- Purpose: hold a flat battery down on the lid of a magnetometer's logger.
- Battery: 102 by 50 mm, 130 g, lying on a foam pad. Its top is level with four posts, and its middle is 5 mm off theirs, lengthwise.
- Posts: at the corners of a 90 by 76 mm rectangle, each with an M3 screw end standing up from it.
- The magnetic sensors are half a metre away, so no iron. The battery's soft cells mustn't be dented or shorted.
- Open air, dust, vibration from propellers. 60 a year.

A flat plate over the posts is enough, since post tops and battery are level. The foam below keeps the battery pressed up against it.

Phenolic laminate is non-magnetic and insulates, and at 1.5 mm it is stiff enough for a 130 g battery. The plate is 108 by 88 mm, which leaves at least 4.3 mm of material outside each 3.4 mm hole. Corners are rounded to 6 mm.

The plate is whole, and bears on all of the battery's top. A window of 54 by 40 mm over the middle of the cells would save about 4 g, but a dropped tool could strike them through it, and its square edges would press on them. So would the end of a 102 mm plate centred on the posts, since the battery would reach 5 mm past it. That end is therefore carried 6 mm further out, which covers the battery with 1 mm to spare. The plate fits either way round on the posts, so its longer end must be laid over the end where the battery reaches further out.

All of it is drilled and routed from sheet in one go, with no tooling.

The part in CadQuery (millimetres):

```python
"""Pack plate."""

import cadquery as cq

CLEAR_M3 = 3.4
KIT_POSTS = [(x, y) for x in (-45, 45) for y in (-38, 38)]
KIT_PLATE = (108, 88, 1.5)
KIT_PLATE_X = 3  # the plate's middle is so far off the posts', to cover the battery's offset end

long, wide, thick = KIT_PLATE
plate = (
    cq.Workplane("XY")
    .center(KIT_PLATE_X, 0)
    .rect(long, wide)
    .extrude(thick)
    .edges("|Z")
    .fillet(6)  # whole, so that no edge or tool dents the cells
)
plate = plate.cut(cq.Workplane("XY").pushPoints(KIT_POSTS).circle(CLEAR_M3 / 2).extrude(thick))

result = plate
```
